- Back half of a humanoid robot's helmet. It shuts the rear and shields the lidar and its mast.
- Datum: the joint plane with the front shell (x = 0), on the middle line; z = 0 at the top of the torso covers.
- Outline at the joint, half widths: 58 at z = 0, 40 at z = 29, 61 at z = 133, 11 at z = 192.
- The mast offers M3 threads at y = ±7 on two rearward faces: x = −32 at z = 12, and x = −55 at z = 120.
- The lidar inside reaches back to x = −37, from z = 97 to 157.
- The front shell has posts for 2.9 × 13 mm thread-forming screws at (y ±31.3, z 23) and (±20, z 175).
- The robot's carry handle crosses behind the neck, from x = −63 to −72 and z = 6.5 to 21.5, and reaches past y = ±40. It has two screws of its own in the torso.
- The robot may fall on its back. It is used in dry rooms.
- 3,000 a year.

The mast is the only firm support up here, so this shell is screwed to it first and then carries the front shell.

It is moulded in dark grey PC-ABS with a 2.2 mm wall, and drawn rearwards from the flat joint plane. The back bulges to x = −66 at lidar height, which clears the mast. It draws in to x = −38 at the neck and starts 0.3 mm above the torso covers.

- **To the mast:** four M3 × 8 screws sit in wells behind the two mast faces and clamp 2 mm of plastic. The two pairs are 108 mm apart in height, so the shell can't rock.
- **To the front shell:** four bosses run from the back wall to the joint plane. Their screws clamp 5 mm and bite 8 mm into the front posts. The wells are deep, but every head is then reached from behind while the carry handle is off, and the face shows no screws. The handle covers the two lower mast screws and crowds the two lower front ones, so it goes on last and comes off first.

The part in CadQuery (millimetres):

```python
"""Head rear shell. x = 0 is the joint plane; z counts from the robot's waist, so the brief's z = 0 lies at z = 335 here."""

import math
import cadquery as cq

DRAFT = 1.5
SLOPE = math.tan(math.radians(DRAFT))
COVER_WALL = 2.2
CLEAR = {2.9: 3.3, 3: 3.4}
HEADS = {2.9: 5.5, 3: 5.7}   # across
X = cq.Vector(1, 0, 0)

DECK = 324
HEAD_BACK = [(335.3, -58, 58, -45, 40, 36), (347, -47, 47, -40, 38, 34), (364, -40, 40, -38, 36, 33), (380, -43, 43, -41, 38, 36), (400, -52, 52, -50, 46, 44),
             (432, -59, 59, -62, 53, 54), (468, -61, 61, -66, 54, 57), (498, -54, 54, -58, 48, 50), (517, -37, 37, -40, 34, 36), (527, -11, 11, -12, 10, 11)]
# screws: diameter, grip, seats
HEAD_BOLTS = (2.9, 5, [(-5, y * side, z) for y, z in ((31.3, 358), (20, 510)) for side in (1, -1)])
MAST_STAY = 4
STAY_PATH = [(-30, DECK + 1.5), (-30, 378), (-53, 427), (-53, 476), (-41.8, 482)]
HEAD_MOUNT_BOLTS = (3, 2, [(x - MAST_STAY / 2 - 2, y, z) for x, z in ((STAY_PATH[0][0], 347), (STAY_PATH[2][0], 455)) for y in (-7, 7)])

STRIPS = ((0, 2), (1, 5), (4, 6), (5, 9), (8, 10))
SECTIONS = 7   # per step between two rows


def turned(profile, seats):
    """A profile of (diameter, depth) revolved about the screw axis at each seat."""
    body = cq.Workplane("XZ").polyline([(d / 2, z) for d, z in profile]).close().revolve(360, (0, 0, 0), (0, 1, 0)).val()
    spin = cq.Location((0, 0, 0), (0, 0, 1), 37)
    return cq.Workplane().newObject([body.moved(cq.Location(cq.Plane(origin=p, normal=X)) * spin) for p in seats])


def half_section(row, base):
    """The ten corners of a section's control polygon: flank, corner, top, corner, flank."""
    t, u0, u1, top, a, b = row
    up, sides = math.copysign(1, top - base), []
    a, b = min(a, 0.49 * (u1 - u0)), min(b, 0.98 * abs(top - base))
    for u, way in ((u0, 1), (u1, -1)):
        flank = [(t, u + way * SLOPE * abs(h - base), h) for h in (base, top - up * b, top - up * 0.43 * b)]
        lean = SLOPE * abs(top - base) * (1 - a / (0.5 * (u1 - u0)))
        sides.append(flank + [(t, u + way * (lean + 0.43 * a), top), (t, u + way * (lean + a), top)])
    return sides[0] + sides[1][::-1]


def thinned(rows, base, wall):
    """The rows of the room inside a wall; it runs past the open lower end."""
    up, inner = math.copysign(1, rows[0][3] - base), []
    for k, (t, u0, u1, top, a, b) in enumerate(rows):
        before, after = rows[max(k - 1, 0)], rows[min(k + 1, len(rows) - 1)]
        rates = [out * (after[i] - before[i]) / (after[0] - before[0]) for i, out in ((1, -1), (2, 1), (3, up))]
        flare = (rates[0] + rates[1]) / 2
        if k == 0:
            shift = -0.5
        elif k == len(rows) - 1:
            shift = -wall
        else:
            shift = wall * flare / math.hypot(1, flare)
        d0, d1, down = (wall * math.hypot(1, r) - r * shift for r in rates)
        inner.append((t + shift, u0 + d0, u1 - d1, top - up * down, max(a - d0, 1), max(b - down, 1)))
    return inner


def section(corners):
    """The closed outline of a control polygon."""
    p = [cq.Vector(h, u, t) for t, u, h in corners]
    return cq.Wire.assembleEdges([cq.Edge.makeBezier(p[a:b]) for a, b in STRIPS] + [cq.Edge.makeLine(p[9], p[0])])


def between(net, s):
    """The control polygon at s = 0 to 1 along a step."""
    weights = ((1 - s) ** 3, 3 * s * (1 - s) ** 2, 3 * s ** 2 * (1 - s), s ** 3)
    return [tuple(sum(w * line[i][c] for w, line in zip(weights, net)) for c in range(3)) for i in range(10)]


def flow(rows, base=0, wall=0):
    """Half a body, lofted along z through rows (station, from, to, top, corner across, corner high) and standing on its parting at base.
    With wall: the room inside."""
    if wall:
        rows, base = thinned(rows, base, wall), base - math.copysign(1, rows[0][3] - base)
    nets = [half_section(row, base) for row in rows]
    for k, inward in ((0, 1), (-1, -2)):
        lean = math.copysign(0.6 * SLOPE, rows[inward][0] - rows[k][0])
        nets[k] = [(t + lean * abs(h - base), u, h) for t, u, h in nets[k]]
    steps = [max(math.dist(p[i], q[i]) for i in (0, 9)) for p, q in zip(nets, nets[1:])]

    def handle(k, i, reach):
        rates = [[(b - a) / steps[j] for a, b in zip(nets[j][i], nets[j + 1][i])] for j in (max(k - 1, 0), min(k, len(steps) - 1))]
        rate = [2 * p * q / (p + q) if p * q > 0 else 0 for p, q in zip(*rates)]
        return tuple(c + r * reach for c, r in zip(nets[k][i], rate))

    faces, rim = [], []
    for k, step in enumerate(steps):
        net = [[handle(j, i, reach) for i in range(10)] for j, reach in ((k, 0), (k, step / 3), (k + 1, -step / 3), (k + 1, 0))]
        piece = cq.Solid.makeLoft([section(between(net, n / (SECTIONS - 1))) for n in range(SECTIONS)])
        for face in piece.Faces():
            if abs(face.Center().x - base) < 1e-3:
                rim += [e for e in face.Edges() if abs(e.startPoint().z - e.endPoint().z) > 1e-3]
            elif face.geomType() != "PLANE":
                faces.append(face)
    for net in (nets[0], nets[-1]):
        faces.append(cq.Face.makeFromWires(section(net)))
        (t0, u0, h0), (t1, u1, h1) = net[9], net[0]
        rim.append(cq.Edge.makeLine(cq.Vector(h0, u0, t0), cq.Vector(h1, u1, t1)))
    faces.append(cq.Face.makeFromWires(cq.Wire.combine(rim, 1e-5)[0]))
    return cq.Workplane(obj=cq.Solid.makeSolid(cq.Shell.makeShell(faces)))


def bosses(bolts, d, reach):
    """Drafted bosses from the face where the screwed pieces meet: reach is positive on the threaded side, negative on the heads' side."""
    _, grip, seats = bolts
    return turned([(0, grip), (d, grip), (d + SLOPE * abs(reach), grip + reach), (0, grip + reach)], seats)


def wells(bolts, depth):
    """Moulded wells for the heads, with their clearance holes."""
    size, grip, seats = bolts
    head, hole = HEADS[size] + 0.5, CLEAR[size]
    top, end = head + SLOPE * depth, grip + 0.5
    return turned([(0, -depth), (top, -depth), (head, 0), (hole + 2 * SLOPE * end, 0), (hole, end), (0, end)], seats)


def make_head_rear_shell():
    room = flow(HEAD_BACK, wall=COVER_WALL).cut(bosses(HEAD_BOLTS, 9, -70)).cut(bosses(HEAD_MOUNT_BOLTS, 9, -30))
    return flow(HEAD_BACK).cut(room).cut(wells(HEAD_BOLTS, 65)).cut(wells(HEAD_MOUNT_BOLTS, 25))


result = make_head_rear_shell()
```
